- Closes the underside of a plasma cleaner cabinet, below its vacuum pump.
- Datum: the middle between four posts, whose faces are 605 mm apart across and 748 mm front to back. The frame is already welded, with fillets at the posts' feet. The part enters from the side, between the posts.
- It rests on two side rails, 605 mm apart, and two pump bearers, 40 mm wide, with middles 109 mm left and 61 mm right. All tops are level.
- The side doors' folds leave 635 mm across.
- Four M8 pump screws rise through the bearers, 87.1 mm in front and 232.9 mm behind, in sleeves of 16 mm with an 11 mm bore.
- A 10 mm boss stands 310.5 mm to each side, on the cross axis.
- Three M6 earth studs: 270 mm to each side, 274 mm behind; 165 mm right, 304 mm behind.
- Pump and filter: 44 kg, on mounts above the sleeves.
- 60 a year.

The pump's weight, about 44 x 9.81 / 4 = 108 N at each mount, goes straight down into sleeves and bearers. The floor only has to close the cabinet, hold the earth studs and be clamped between mounts and sleeves, so it is a flat 2 mm sheet of DC01, laser-cut, without folds. It is welded to rails and bearers and coated with the frame.

It is 744 mm deep, so it slides in between the posts with 2 mm to spare at each end. At 630 mm wide, it laps 12.5 mm onto each side rail and stays 2.5 mm inside the doors' folds.

The corners are notched 22 x 8 mm to clear the weld fillets at the posts. A recess in the middle of each side, 22 mm long and 11 mm deep, passes the boss with 1.5 mm of room.

The four pump holes are 11 mm, like the sleeves' bores. That leaves each screw (11 - 8) / 2 = 1.5 mm to every side for the errors of a welded frame, while the sleeves still bear on the sheet around each hole.

The part in FreeCAD (millimetres):

```python
"""Floor."""

import FreeCAD as App
import Part
from FreeCAD import Vector

BOTH = (-1, 1)
WIDE = {3: 4, 4: 5.5, 5: 7, 6: 8, 8: 11}  # clearance holes over welded frames and across bends
KF_GAP = 3.9
DEPTH = 830
SKIN = 2
POST = 40
FRAME_Y = (SKIN + DEPTH) / 2
SPAN_Y = DEPTH - SKIN - 2 * POST
FLOOR_W = 630
FLOOR_PLAY, FLOOR_NOTCH = 2, (22, 10)  # it passes between the welded posts, and its corners clear their fillets
CHAMBER_X = -24
FLANGE_Y = -20
BORE_DEPTH = 360
WALL = 25
BACK_Y = FLANGE_Y + BORE_DEPTH + WALL
KF40_STUB = 25
VALVE_BODY = 80
VALVE_LEG = VALVE_BODY / 2 + KF40_STUB  # KF40 angle valve
VALVE_Y = BACK_Y + KF40_STUB + KF_GAP + VALVE_LEG
PUMP_FOOT_X = 85
PUMP_FOOT_YS = (-130, 190)


def corners(a, b, u=0, v=0):
    """The corners of a rectangle a x b about (u, v)."""
    return [(u + i * a / 2, v + j * b / 2) for j in BOTH for i in BOTH]


def slab(a, b, radius, height, middles=((0, 0),)):
    """Rectangles with round corners, extruded up from z = 0."""
    box = Part.makeBox(a, b, height, Vector(-a / 2, -b / 2, 0))
    upright = [e for e in box.Edges if abs(e.CenterOfMass.z - height / 2) < 1e-6]
    rounded = box.makeFillet(radius, upright)
    return [rounded.translated(Vector(x, y, 0)) for x, y in middles]


def rod(d, length, starts=((0, 0),)):
    return [Part.makeCylinder(d / 2, length, Vector(x, y, 0)) for x, y in starts]


floor_y = SPAN_Y - 2 * FLOOR_PLAY
floor = Part.makeBox(FLOOR_W, floor_y, SKIN, Vector(-FLOOR_W / 2, -floor_y / 2, 0))
floor = floor.cut(slab(*(2 * side for side in FLOOR_NOTCH), 3, SKIN, corners(FLOOR_W, SPAN_Y)))
floor = floor.cut(slab(22, 22, 5, SKIN, [(s * FLOOR_W / 2, 0) for s in BOTH]))  # round the 10 mm bosses
floor = floor.cut(rod(WIDE[8], SKIN, [(CHAMBER_X + s * PUMP_FOOT_X, VALVE_Y + y - FRAME_Y) for s in BOTH for y in PUMP_FOOT_YS]))

result = floor
Part.show(result)
```
